- 600 a year are needed, one in each unbraked front wheel of an indoor stacker.
- It joins a press-on tyre to two ball bearings. Datum: the tyre's inboard side face; z runs outboard.
- Tyre: 80 mm wide, on a steel band of 122 mm bore between z = 4 and 76. At both sides the tyre is recessed to 130 mm diameter.
- Bearings: two 6208 (40 × 80 × 18 mm), at z = 2 to 20 and 48 to 66. A 28 mm spacer parts their inner rings.
- Cap: 128 mm diameter, seated at z = 76, with three 9 mm holes on a 104 mm circle.
- Load: 16.5 kN radial at z = 40, rolling at up to 1.4 m/s.
- The tyre wears out and must be pressed off and renewed.

Every fit here is round and concentric, so the core is turned from S355 bar. At 600 a year a casting would need a pattern and would still have every fit machined.

The outside is 122.08 mm, an interference of 0.08 mm in the tyre's band. A 128 mm rim, 4 mm thick, stops the band inboard. The cap overlaps it by 3 mm outboard, so the tyre cannot creep off either way, yet presses off once the cap is away.

The bearing seats are 79.97 mm. Between them a rib of 72 mm bore and 28 mm length matches the spacer, so inner and outer rings stand equally far apart. The outboard bearing takes (40 − 11)/46 of the load, 10.4 kN.

Three M8 threads, 18 mm deep, hold the cap. On the 104 mm circle they leave 8 mm of metal to the bearing seat and 5 mm to the tyre.

The part in CadQuery (millimetres):

```python
"""Wheel core."""

import math
import cadquery as cq

PITCH = {3: 0.5, 4: 0.7, 5: 0.8, 6: 1, 8: 1.25, 10: 1.5, 12: 1.75, 16: 2, 18: 1.5, 20: 2.5}  # M18 is the fine port thread of ISO 9974
CORE_D = 122
CORE_L = 76
CAP_PCD = 104
CAP_D = 128
CORE_RIM = 4
WHEEL_BEARING, WHEEL_SEATS = (40, 80, 18), (2, 48)  # 6208


def turned(profile):
    """A profile of (radius, z), revolved about Z."""
    return cq.Workplane("XZ").polyline(profile).close().revolve(360, (0, 0, 0), (0, 1, 0))


def tap(d, depth):
    """Blind threads, drilled three pitches deeper."""
    core = round(d - PITCH[d], 1)
    drilled = depth + math.ceil(3 * PITCH[d])
    return turned([
        (0, 0),
        (d / 2, 0),
        (d / 2, -depth),
        (core / 2, -depth),
        (core / 2, -drilled),
        (0, -drilled - 0.3 * core),
    ])


r, seat, rib = CORE_D / 2 + 0.04, WHEEL_BEARING[1] / 2 - 0.015, (WHEEL_SEATS[0] + WHEEL_BEARING[2], WHEEL_SEATS[1])
part = turned([
    (seat + 1, 0),
    (CAP_D / 2, 0),
    (CAP_D / 2, CORE_RIM),
    (r, CORE_RIM),
    (r, CORE_L - 2),
    (r - 1, CORE_L),
    (seat + 1, CORE_L),
    (seat, CORE_L - 1),
    (seat, rib[1]),
    (seat - 4, rib[1]),
    (seat - 4, rib[0]),
    (seat, rib[0]),
    (seat, 1),
])

thread = tap(8, 18).val()
threads = (
    cq.Workplane("XY", origin=(0, 0, CORE_L))
    .polarArray(CAP_PCD / 2, 0, 360, 3)
    .eachpoint(lambda loc: thread.moved(loc), True)
)

result = part.cut(threads)
```
